The turning shell of a robotic arm's joint. It links the gear's output to the next arm piece.

Heights are along the axis from the fixed hub's face.

- Bearing outer ring, steel: 61 mm across, heights 9 to 14, held by a ring with an M62×0.5 thread from 5 to 9.
- Gear ring: 60 × 6.5 mm, seated at 30.5. Twelve M3 screws on a 54 mm circle pass through it; two 3 mm dowels stand at 45° and 225°.
- Next arm piece: it sits at 41, on a 60 × 4 mm spacer that lies on the gear ring and lets the same screws and dowels through. Its rim of 66 mm bore reaches back to 39.
- Inside: a 56 mm sensor ring up to 22.5, and the gear's 43 mm cup above it.
- Sensor: a 6.9 mm boss enters at 0°, height 20. Its cover has M1.6 screws at ±46°, height 17.5.
- Stop: at 180° the shell meets a fixed lobe (heights 1 to 4.5, from 62 to 73 mm across) with up to 120 N·m. The fixed arm piece ends at 1.
- −30 °C to room heat; low mass. Four a year.

The steel bearing decides the material. An aluminium shell would shrink on it by about 0.04 mm over 50 K and spoil its running; titanium nearly keeps pace and is lighter than steel. Every fit shares one axis, so the shell is turned, then milled and drilled.

The outside is 66 mm less 0.03 mm, to slide into the rim. Inside, a 57.7 mm bore clears the sensor ring. A flange from 24 to 30.5, bored to 48 mm, lets the cup through, seats the gear ring and gives the M3 screws 6.5 mm of thread.

For the stop, a 10 mm wide tooth reaches down to 1.4, just clear of the fixed piece. It touches the lobe over 5 × 3.1 mm, so 120 N·m gives 120,000 / 34 / 15.5 = 228 MPa. Grade 2 yields at about 275 MPa, so the tooth runs up the shell as a rib to 15 and is blended in.

Two notches in the thread's mouth let the bearing's ring be staked.

The model, in build123d:

```python
"""Large housing."""

import math
from dataclasses import dataclass
from functools import cache
from build123d import *

FIT = 0.03  # comes off each spigot
PRESS = 0.02  # a dowel's hole is reamed this much under
LEAD = 0.3  # lead-in chamfer
PITCH = {1.6: 0.35, 2: 0.4, 2.5: 0.45, 3: 0.5, 4: 0.7, 5: 0.8, 6: 1, 8: 1.25}  # ISO 261 coarse
TAP_DRILL = {1.6: 1.25, 2: 1.6, 2.5: 2.05, 3: 2.5, 4: 3.3, 5: 4.2, 6: 5, 8: 6.8}
DRILL_POINT = 140
SEAM = 5  # the housing starts here
BEARING_Z, BEARING_W, NUT_W = 9, 5, 3.3
NUT_Z = BEARING_Z + BEARING_W
SCALE_W = 5
SCALE_Z = NUT_Z + NUT_W + 0.2
SENSOR_Z = SCALE_Z + SCALE_W / 2
RELIEF_W = 1.1
STAKES, STAKE_D, STAKE_REACH, STAKE_H = (90, 270), 2, 0.8, 0.8  # notches for staking the bearing's threaded ring: angles, diameter, reach past the thread, depth
LINK_SCREWS = 12
SPLINE_SCREWS = 8
KEY_ANGLES = (45, 225)  # two more holes clock the output flange
KEY_DOWEL = (3, 16, 3.5)  # diameter, length, depth in the housing
TOOTH_Z = 1.4
TOOTH_ROOT, TOOTH_BLEND = 15, 3  # a tooth that stands proud of its housing goes on as a rib
ELBOW_TOOTH = 67  # not used here: the elbow joint's tooth is bored to this diameter
COVER_END = 24
HEAD_BOSS = 7


@dataclass(frozen=True)
class Size:
    """One size of joint."""
    name: str
    od: float
    length: float
    cover: tuple  # height, half angle of the body, angle of the screws
    bearing: tuple  # bore, outside
    land: float  # the hub's pilot land
    back_bore: float
    front_bore: float
    floor: tuple  # z of the back of the hub's floor and of the flexspline's seat
    flange: tuple  # the housing's inner flange: z, bore
    spline: tuple  # circular spline: outside, z, thickness, hole circle
    cup: tuple  # flexspline: outside, boss, boss thickness, bore
    generator: tuple  # its Oldham hub: bore, outside, length; the whole set's length
    gearhead: tuple  # diameter, length, pilot, shaft
    shaft_length: float
    motor: tuple  # diameter, length, detent length, encoder length
    collar: float  # the coupling's, round the gearhead's shaft
    cross_pin: tuple  # diameter, length
    hub_screw: tuple  # thread, length, circle
    link_screw: tuple
    cup_screw: tuple
    cup_dowel: tuple  # diameter, length, circle
    cover_screw: tuple
    adapter_screw: tuple
    gearhead_screw: tuple
    set_screw: tuple  # thread, length
    end_screw: tuple
    tooth: tuple  # the housing's stop: width, inside and outside diameter
    wall: float  # flanges of the links
    mouth: float  # pilot bore at the output; none where the link is screwed through the circular spline
    planetary: int
    watts: int
    detent: int  # mN m at the motor's shaft
    gear_size: int
    torque: tuple  # rated, peak
    speed: float


LARGE = Size("Large", od=66, length=41, cover=(13, 38, 46), bearing=(50, 61), land=57, back_bore=40, front_bore=45, floor=(3, 10.5),
             flange=(24, 48), spline=(60, 30.5, 6.5, 54), cup=(43, 27.2, 3, 10), generator=(8, 18, 19.5, 32.5),
             gearhead=(26, 36, 14, 5), shaft_length=10, motor=(25, 43, 4.5, 9), collar=10, cross_pin=(2, 10), hub_screw=(2.5, 8, 52), link_screw=(3, 20, 54), cup_screw=(5, 12, 19),
             cup_dowel=(3, 8, 21.5), cover_screw=(1.6, 6), adapter_screw=(2.5, 10, 33), gearhead_screw=(2.5, 6, 20), set_screw=(3, 3), end_screw=(3, 8), tooth=(10, 63, 73),
             wall=3.5, mouth=0, planetary=50, watts=20, detent=2, gear_size=17, torque=(31, 49), speed=5)
SPLINE_SCREW = (2, 8)  # small joints
MOUTH_DEPTH = 1.5
DISC_RIM = 2


def tan(a):
    return math.tan(math.radians(a))


FLIP = Rot(180, 0, 0)


@dataclass
class Holes:
    """Like holes. Each place is a mouth, its z pointing out of the face."""
    name: str
    places: list
    d: float
    depth: float
    kind: str = "drill"  # or "tap", "ream"
    through: bool = True
    counterbore: tuple = ()

    @property
    def pilot(self):
        return {"drill": self.d, "tap": TAP_DRILL.get(self.d), "ream": round(self.d - 0.2, 1)}[self.kind]

    @property
    def pilot_depth(self):
        return self.depth + (0 if self.through or self.kind == "drill" else 0.8 if self.kind == "ream" else 2 * PITCH[self.d])

    @property
    def point(self):
        return self.pilot / 2 / tan(DRILL_POINT / 2)

    def from_behind(self):
        return Holes(self.name, under([p * Pos(0, 0, -self.depth) for p in self.places]), self.d, self.depth, self.kind)

    def seen_from(self, link, joint):
        return Holes(self.name, [link.inverse() * joint * p for p in self.places], self.d, self.depth, self.kind, self.through, self.counterbore)


def circle(n, d, z, first=0):
    return spots([first + 360 * k / n for k in range(n)], d, z)


def spots(angles, d, z):
    return [Rot(0, 0, a) * Pos(d / 2, 0, z) for a in angles]


def radial(angles, d, z):
    return [p * Rot(0, 90, 0) for p in spots(angles, d, z)]


def under(places):
    return [p * FLIP for p in places]


def chamfered(points):
    """A third number at a corner is its chamfer."""
    out = []
    for k, p in enumerate(points):
        ways = [(Vector(*points[j % len(points)][:2]) - Vector(*p[:2])).normalized() * p[2] for j in (k - 1, k + 1)] if len(p) > 2 else [Vector()]
        out += [(p[0] + w.X, p[1] + w.Y) for w in ways]
    return out


def outline(points, plane=Plane.XZ):
    with BuildSketch(plane) as sketch:
        with BuildLine():
            Polyline(*chamfered(points), close=True)
        make_face()
    return sketch.sketch


def drill(*groups):
    """Cuts the holes in the part that is being built."""
    for h in groups:
        top = [(h.counterbore[0] / 2, 0), (h.counterbore[0] / 2, -h.counterbore[1]), (h.d / 2, -h.counterbore[1])] if h.counterbore else [(h.d / 2, 0)]
        pilot = [] if h.through or h.kind == "drill" else [(h.pilot / 2, -h.depth), (h.pilot / 2, -h.pilot_depth)]
        cutter = Solid.revolve(outline([(0, 0), *top, (h.d / 2, -h.depth), *pilot, (0, -h.pilot_depth - (0 if h.through else h.point))]).face(), 360, Axis.Z)
        add([p * cutter for p in h.places], mode=Mode.SUBTRACT)


def race(s):
    """Shoulder diameters of the output bearing's inner and outer ring."""
    bore, outside = s.bearing
    return bore + 0.3 * (outside - bore), outside - 0.3 * (outside - bore)


def seal_stakes(s):
    """The floors of the notches in the mouth of the housing's thread, z pointing out of them."""
    return under(spots(STAKES, s.bearing[1] + 1 - STAKE_D + 2 * STAKE_REACH, SEAM + STAKE_H))


def stake_notches(places):
    with Locations(places):
        Cylinder(STAKE_D / 2, 2 * STAKE_H, align=(Align.CENTER, Align.CENTER, Align.MIN), mode=Mode.SUBTRACT)


def tooth_bore(s, lost):
    return ELBOW_TOOTH if lost else s.tooth[1]


def housing_end(s):
    return s.length - (0 if s.mouth else 0.2)


def housing_profile(s, lost=0):
    """As turned, with the collar from which the tooth is milled."""
    od, seat, thread, step, end = (s.od - FIT) / 2, s.bearing[1] / 2, (s.bearing[1] + 1) / 2, race(s)[1] / 2, housing_end(s)
    (flange_z, flange_bore), (spline_od, spline_z, _, _), relief, inner, tip = s.flange, s.spline, BEARING_Z + 0.3, tooth_bore(s, lost) / 2, s.tooth[2] / 2
    mouth = [(s.mouth / 2, end, LEAD), (s.mouth / 2, end - MOUTH_DEPTH), (spline_od / 2, end - MOUTH_DEPTH, LEAD)] if s.mouth else [(spline_od / 2, end, LEAD)]
    rib = [(tip, TOOTH_ROOT), (od, TOOTH_ROOT + tip - od)] if tip > od else []
    return [(tip, TOOTH_Z), *rib, (od, end, LEAD), *mouth, (spline_od / 2, spline_z), (flange_bore / 2, spline_z, LEAD), (flange_bore / 2, flange_z), (step, flange_z),
            (step, NUT_Z), (seat, NUT_Z), (seat, relief, 0.2), (thread + 0.1, relief), (thread + 0.1, relief - RELIEF_W), (thread, relief - RELIEF_W), (thread, SEAM), (inner, SEAM), (inner, TOOTH_Z)]


def cover_z(s):
    return COVER_END - s.cover[0] / 2


def housing_holes(s):
    (thread, length, d), (_, spline_z, _, spline_circle), wall = s.link_screw, s.spline, (s.od - race(s)[1]) / 2 + 0.3
    if s.mouth:
        face = [Holes("link screws", circle(LINK_SCREWS, d, s.length) + spots(KEY_ANGLES, d, s.length), thread, length - DISC_RIM + 0.7, "tap", False),
                Holes("circular spline screws", circle(SPLINE_SCREWS, spline_circle, spline_z), SPLINE_SCREW[0], spline_z - s.flange[0], "tap")]
    else:
        face = [Holes("link screws", circle(LINK_SCREWS, d, spline_z), thread, spline_z - s.flange[0], "tap"),
                Holes("dowels", spots(KEY_ANGLES, d, spline_z), KEY_DOWEL[0] - PRESS, KEY_DOWEL[2], "ream", False)]
    return [*face, Holes("sensor head", radial([0], s.od, SENSOR_Z), HEAD_BOSS, wall),
            Holes("cover screws", radial([-s.cover[2], s.cover[2]], s.od, cover_z(s)), s.cover_screw[0], wall, "tap")]


@cache
def make_housing(s, lost=0):
    """The output of a joint. It carries the circular spline, the sensor head and the tooth of the hard stop.
    The large tooth's face is 15.5 mm2: 228 MPa under the shoulder joint's current limit, its rotor's energy at full speed and the arm's weight together (120 N m)."""
    od, (width, _, tip) = (s.od - FIT) / 2, s.tooth
    with BuildPart() as housing:
        revolve(outline(housing_profile(s, lost)), Axis.Z)
        with BuildSketch(Plane.XY.offset(SEAM)):
            Circle(s.od)
            Rectangle(s.od, width, align=(Align.MAX, Align.CENTER), mode=Mode.SUBTRACT)
        extrude(amount=-SEAM, mode=Mode.SUBTRACT)
        if tip > s.od:
            with BuildSketch(Plane.XY.offset(SEAM)) as beside_rib:
                Circle(s.od)
                Circle(od, mode=Mode.SUBTRACT)
                Rectangle(s.od + 1, width, align=(Align.MAX, Align.CENTER), mode=Mode.SUBTRACT)
                fillet([v for v in beside_rib.vertices() if -od < v.X < 0], TOOTH_BLEND)
            extrude(amount=s.length, mode=Mode.SUBTRACT)
        stake_notches(seal_stakes(s))
        drill(*housing_holes(s))
    return housing.part


result = make_housing(LARGE)
```
